A small rover keeps its control computer in a closed horizontal tube. The computer has to be carried by one end lid, so that both draw out together. One is needed a year.

- Tube: 110 mm bore, 138 mm free between the lids' inner faces.
- Lid: flat inner face with two M4 threads, 15 mm either side of the tube's centre line and 29 mm below its axis.
- Board: 100 x 66 mm, 70 g, four 3.2 mm holes at 90 x 56 mm, long side along the tube. Its underside lies 8 mm below the axis, which puts its network socket in line with the lid's middle cable entry.
- The network plug reaches 23.5 mm past the board's end toward the lid, and its cable needs about 10 mm more.
- Dry; the rover jolts over steps.

The board weighs 70 g, so stiffness and fit decide this piece, not strength. An angle of 2 mm 5052 sheet, laser-cut and bent once, does it without joints.

The 72 mm wide shelf runs 136 mm out from the lid, 2 mm short of the far one. Its lower face lies 16 mm below the axis. Self-clinching M3 standoffs, 8 mm long from that face, bring the board to its height, and they need only four 4.2 mm holes. The near pair lies 40 mm from the lid, so the board ends 35 mm from it: 23.5 mm for the plug and 11.5 mm for its cable.

The foot bends down, away from the board, and takes the two M4 screws 13 mm below the shelf's lower face. Its far corners are rounded to 2 mm and stay 2 mm clear of the tube's bore.

The model, in build123d:

```python
"""Controller shelf, drawn upside down: its lower face is z = 0, 16 below the tube's axis, and +z points down. The lid's inner face lies at y = -4."""

from collections import namedtuple
from build123d import *

SHEET_T, SHEET_BEND = 2, 2
SHELF_L, SHELF_W, SHELF_Z, SHELF_FOOT, SHELF_PITCH = 132, 72, -16, 22, 30
CONTROLLER_HOLES = (90, 56)
CONTROLLER_AT = 81
CLEAR = {3: 3.4, 4: 4.5, 5: 5.5, 6: 6.6}
STANDOFF_HOLE = 4.2


def grid(length, width):
    return [(x * length / 2, y * width / 2) for x in (-1, 1) for y in (-1, 1)]


Flange = namedtuple("Flange", "at heading width angle outline flanges", defaults=[()])
Blank = namedtuple("Blank", "thickness radius outline flanges")


def fold(blank, plane=Plane.XY):
    """Adds the sheet below the plane, and bends up each of its flanges."""
    extrude(plane * blank.outline, amount=blank.thickness, dir=-plane.z_dir)
    for flange in blank.flanges:
        root = plane.location * Location((*flange.at, 0), flange.heading - 90)
        hinge = root * Pos(0, 0, blank.radius)
        cut = Plane(root * Pos(0, 0, -blank.thickness / 2) * Rot(90, 0, 0)) * Face.make_rect(flange.width, blank.thickness)
        revolve(cut, Axis(hinge.position, hinge.x_axis.direction), flange.angle)
        bent = Plane(hinge * Rot(flange.angle, 0, 0) * Pos(0, 0, -blank.radius))
        fold(blank._replace(outline=flange.outline, flanges=flange.flanges), bent)


def tab(width, length, holes=(), corner=2):
    """A flange's outline with round far corners; holes are (x, y, diameter)."""
    with BuildSketch() as outline:
        Rectangle(width, length, align=(Align.CENTER, Align.MIN))
        if corner:
            fillet(outline.vertices().group_by(Axis.Y)[-1], corner)
        for x, y, d in holes:
            with Locations((x, y)):
                Circle(d / 2, mode=Mode.SUBTRACT)
    return outline.sketch


SHELF_SCREWS = [(way * SHELF_PITCH / 2, SHELF_Z - SHEET_BEND - SHELF_FOOT / 2) for way in (-1, 1)]


def controller_shelf_blank():
    shelf = tab(SHELF_W, SHELF_L, [(y, CONTROLLER_AT + x, STANDOFF_HOLE) for x, y in grid(*CONTROLLER_HOLES)])
    foot = tab(SHELF_W, SHELF_FOOT, [(x, SHELF_FOOT / 2, CLEAR[4]) for x, _ in SHELF_SCREWS])
    return Blank(SHEET_T, SHEET_BEND, shelf, [Flange((0, 0), -90, SHELF_W, 90, foot)])


blank = controller_shelf_blank()

with BuildPart() as part:
    fold(blank)

result = part.part
```
